Two identical feet carry the 3 mm thick deck of a 100 g desk ornament, so we need 4,000 a year. Each runs across the deck, under it.

Take the foot's middle as datum. The deck ends 27.5 mm to the rear and 32.5 mm to the front, and the foot shouldn't show beyond either edge. The deck has one slot for it, 7.9 mm long in the foot's direction and 3 mm wide, centred 9 mm to the rear. Slot width is matched to the thickness of our 3 mm sheet stock.

A motor hangs 2 mm below the deck's underside and must stay at least 2 mm off the table. The customer pushes the foot in by thumb, without glue, and it mustn't drop out when the ornament is lifted.

The motor asks for at least 4 mm of height; I take 5, which leaves 3 mm under it. A strip of 3 mm acrylic on edge does this, laser-cut from the stock that the slot is matched to. At 54 mm long it stays inside both deck edges and gives a wide stance.

The only fixing is a tab 8 mm wide and 3 mm high, 0.1 mm longer than its slot. Solid acrylic would be stiff against that squeeze, so a 1 mm slit parts the tab into two 3.5 mm prongs and runs 2.3 mm past the root to lengthen them. That leaves 2.7 mm of strip below the slit, and the strip rests on the table there.

The tab's last millimetre tapers at 15 degrees to find the slot. Small round reliefs at its root let the foot seat flat against the deck. The lower corners are rounded to 1 mm.

The model, in CadQuery:

```python
"""Foot, drawn lying flat: x runs to the rear from the foot's middle, y up from the table."""

from math import radians, tan
import cadquery as cq

SHEET = 3
TAB_W = 8
TAB_SLIT_W, TAB_SLIT_REACH = 1, 2.3  # parts a tab into two springy prongs, and runs on past its root
TAB_LEAD_L, TAB_LEAD_ANGLE = 1, 15
RELIEF_R = 0.4  # in the corners of slots and at the roots of tabs
FOOT_L, FOOT_H, FOOT_R = 54, 5, 1
FOOT_Y, FOOT_TAB_Y = 2.5, 11.5  # middle of the strip, and of its tab, to the rear of the deck's middle

tab_root = cq.Workplane("XY", origin=(FOOT_TAB_Y - FOOT_Y, FOOT_H, 0))

# A tab upward from its root, with its lead-ins
half, lead = TAB_W / 2, TAB_LEAD_L * tan(radians(TAB_LEAD_ANGLE))
side = [(half, 0), (half, SHEET - TAB_LEAD_L), (half - lead, SHEET)]
tab = tab_root.polyline(side + [(-x, y) for x, y in side[::-1]]).close().extrude(SHEET)

# The round-ended slit up the middle of the tab, open at its tip
slit_top = SHEET + TAB_SLIT_W
slit = (
    tab_root.center(0, (slit_top - TAB_SLIT_REACH) / 2)
    .slot2D(slit_top + TAB_SLIT_REACH, TAB_SLIT_W, 90)
    .extrude(SHEET)
)

# The reliefs at the root of the tab
reliefs = tab_root.rarray(TAB_W + 2 * RELIEF_R, 1, 2, 1).circle(RELIEF_R).extrude(SHEET)

foot = (
    cq.Workplane("XY")
    .box(FOOT_L, FOOT_H, SHEET, centered=(True, False, False))
    .faces("<Y")
    .edges("|Z")
    .fillet(FOOT_R)
    .cut(reliefs)
    .union(tab)
    .cut(slit)
)

result = foot
```
